On the undriven side of a servo, the moving bracket needs a free-turning support. Count distances outward from the case's boss.

- It turns on a fixed plastic stub, 5.8 mm across, that ends at 3.2.
- A screw in the stub keeps it on; the screw's flange is 7 mm across and 0.6 thick, and seats on the stub's end.
- The bracket's arm, 2 mm sheet and 20 mm wide, lies at 3.7, with an 8 mm centre hole and four M2.5 x 4.5 screws on a 14 mm circle.
- The bracket's span varies, so the part must be free to move 0.4 mm along the stub each way.
- Side load 30 N at stall; 270 degrees of swing; no torque.
- Dry indoor use, 60,000 a year.

This is a plain bearing and a screw plate in one. The load is light: 30 N on a bore about 2.2 mm long and 6 mm across is 2.3 MPa. Aluminium 6061-T6 can therefore run directly on the plastic stub, with 0.2 mm of play and no bush. It is turned, reamed, tapped and clear anodised.

The 0.4 mm of movement sets the section. With the outer face at 3.7 and 3.3 mm of total height, the hub ends 0.4 mm from the case's boss. A recess 0.9 mm deep puts its floor at 2.8, which is 0.4 mm below the screw's flange. The recess is 7.5 mm across, so the 7 mm flange never rubs its side.

The disc is 20 mm across, like the arm, and 2.5 mm thick for the screws' full thread. The 9 mm hub leaves 1.5 mm of wall round the bore.

CAD program (CadQuery, mm):

```python
"""Idler horn."""

import math
import cadquery as cq

HORN_D, HORN_T, HUB_D, HORN_CIRCLE, HORN_THREAD = 20, 2.5, 9, 14, 2.5
IDLER_HORN_H = 3.3
STUB_D = 6
IDLER_RECESS_D, IDLER_RECESS = 7.5, 0.9  # the idler floats 0.4 each way, for the scatter of the bracket's span
EDGE = 0.2  # broken edges and lead-ins


def polar(r, angle):
    return r * math.cos(angle), r * math.sin(angle)


def half_section(*points):
    """Section of a turned piece, from (diameter, z) points."""
    return cq.Workplane("XZ").polyline([(d / 2, z) for d, z in points]).close()


def horn_section(height):
    """Outside of the horn, from its outer face at z = 0 to the end of its hub; z runs toward the case."""
    return [
        (HORN_D - 2 * EDGE, 0),
        (HORN_D, EDGE),
        (HORN_D, HORN_T - EDGE),
        (HORN_D - 2 * EDGE, HORN_T),
        (HUB_D, HORN_T),
        (HUB_D, height - EDGE),
        (HUB_D - 2 * EDGE, height),
    ]


HORN_HOLES = [polar(HORN_CIRCLE / 2, k * math.pi / 2) for k in range(4)]

horn = half_section(
    (STUB_D, IDLER_RECESS),
    (IDLER_RECESS_D, IDLER_RECESS),
    (IDLER_RECESS_D, 0),
    *horn_section(IDLER_HORN_H),
    (STUB_D + 2 * EDGE, IDLER_HORN_H),
    (STUB_D, IDLER_HORN_H - EDGE),
).revolve(360, (0, 0), (0, 1))
horn = horn.cut(cq.Workplane("XY").pushPoints(HORN_HOLES).circle(HORN_THREAD / 2).extrude(HORN_T))

result = horn
```
